Visible pipework makes a toy rover look technical. This hose runs from the body's right side to the rear leg, which swings when the toy is unfolded. Datum: mouth of the upper socket; x outward, y forward, z up, in mm.

- Upper socket: 3.6 bore, 4.2 deep, facing outward.
- Lower socket, in the leg: for 3.6 bars, entered going forward. Its ribs close to 3.4 between 3 and 4 deep. They begin behind a round recess in the mouth, 0.7 deep, which narrows from 5.6 to 5.2 across.
- Lower mouth: at (0.7, −28, −34.8) folded, and (18, −28, −16.5) open, still facing rearward.
- It must never pull on the leg or hold it back, and must stay plugged in when a child tugs lightly.
- No fluid, no pressure. Fitted by hand last of all. 100,000 a year.

The mouths are 45 mm apart folded and 37 mm open, so any hose a good deal longer stays slack. This one is about 78 mm long and swings out behind the leg's socket before it turns forward into it.

It carries nothing, so it is solid: soft TPE, injection moulded in two plates parted along the centre line. It is moulded in the curve it takes when folded, and so lies there without pushing on the leg.

Ribs give the look of a real hose. They are 3.3 mm across with 2.9 mm grooves, about every 1.2 mm, and the grooves also help it bend. At each end a plug 4 mm long and up to 3.85 mm across squeezes into its socket. In the leg it grips on the whole 1 mm land. Its end tapers to 3.05 mm to find the hole. Collars 5.2 mm across limit how deep it goes. The upper one is 3.6 mm long, the lower 1.4 mm. The lower one sinks 0.7 mm into the leg's recess, so its plug reaches 4.7 mm deep.

CAD program (build123d, mm):

```python
"""Right hose."""

from build123d import *

bite = 0.25
grip_bar = 3.6  # the maker's standard bar and socket
socket_z = 51
socket_x = 37.8
hip_x, hip_z, leg_pitch, mid_leg_y = 38, 34, 27.5, 3
leg_ys = [mid_leg_y + k * leg_pitch for k in (-1, 0, 1)]
eye_t = 7
knee = (0.5, -17.8)
hose_d, hose_root_d, hose_pitch, hose_collar_d, hose_plug = 3.3, 2.9, 1.2, 5.2, 4
hose_elbow, hose_flare = 3.6, 1.4  # the collars at a hose's upper and lower end
side_hose_line = [(0, 0, 0), (4, -1.6, 0), (6, -6, 0), (7.8, -14, -0.6), (9.2, -24.5, -2.3), (8.8, -33, -6.6), (6.4, -37.7, -13.6),
                  (4.3, -40.6, -21), (2.8, -40.3, -28.6), (1.6, -35.8, -34),
                  (hip_x + knee[0] - socket_x, leg_ys[0] - eye_t / 2, hip_z + knee[1] - socket_z)]


def hose_stations(line, start_way, end_way):
    """(centre, direction, diameter) along a ribbed hose with a collar and a plug at each end."""
    path = Edge.make_spline([Vector(p) for p in line], tangents=[Vector(start_way), Vector(end_way)], scale=False)
    length, plug = path.length, grip_bar + bite
    ribbed = length - hose_elbow - hose_flare - 2
    ribs = round(ribbed / hose_pitch)
    head = lambda collar: [(-hose_plug, plug - 0.8), (0.5 - hose_plug, plug), (0, plug), (0.1, hose_collar_d), *((collar * k / 4, hose_collar_d) for k in range(1, 5))]
    body = [(hose_elbow + 1 + (k + share) * ribbed / ribs, d) for k in range(ribs) for share, d in ((0, hose_root_d), (0.3, hose_d), (0.7, hose_d))]
    marks = [*head(hose_elbow), *body, (length - hose_flare - 1, hose_root_d), *((length - s, d) for s, d in reversed(head(hose_flare)))]
    stations = []
    for s, d in marks:
        share = min(max(s / length, 0), 1)
        way = path.tangent_at(share)
        stations.append((path.position_at(share) + way * (s - share * length), way, d))
    return stations


def ribbed_hose(stations):
    """Moulded soft and solid, in the curve in which it lies."""
    sections, seam = [], Vector(1, 2, 3)
    for centre, way, d in stations:
        seam = (seam - way * seam.dot(way)).normalized()
        sections.append(Wire.make_circle(d / 2, Plane(centre, x_dir=seam, z_dir=way)))
    return Solid.make_loft(sections, ruled=True)


side_hose_stations = hose_stations(side_hose_line, (1, 0, 0), (0, 1, 0))

with BuildPart() as hose:
    add(ribbed_hose(side_hose_stations))

result = hose.part
```
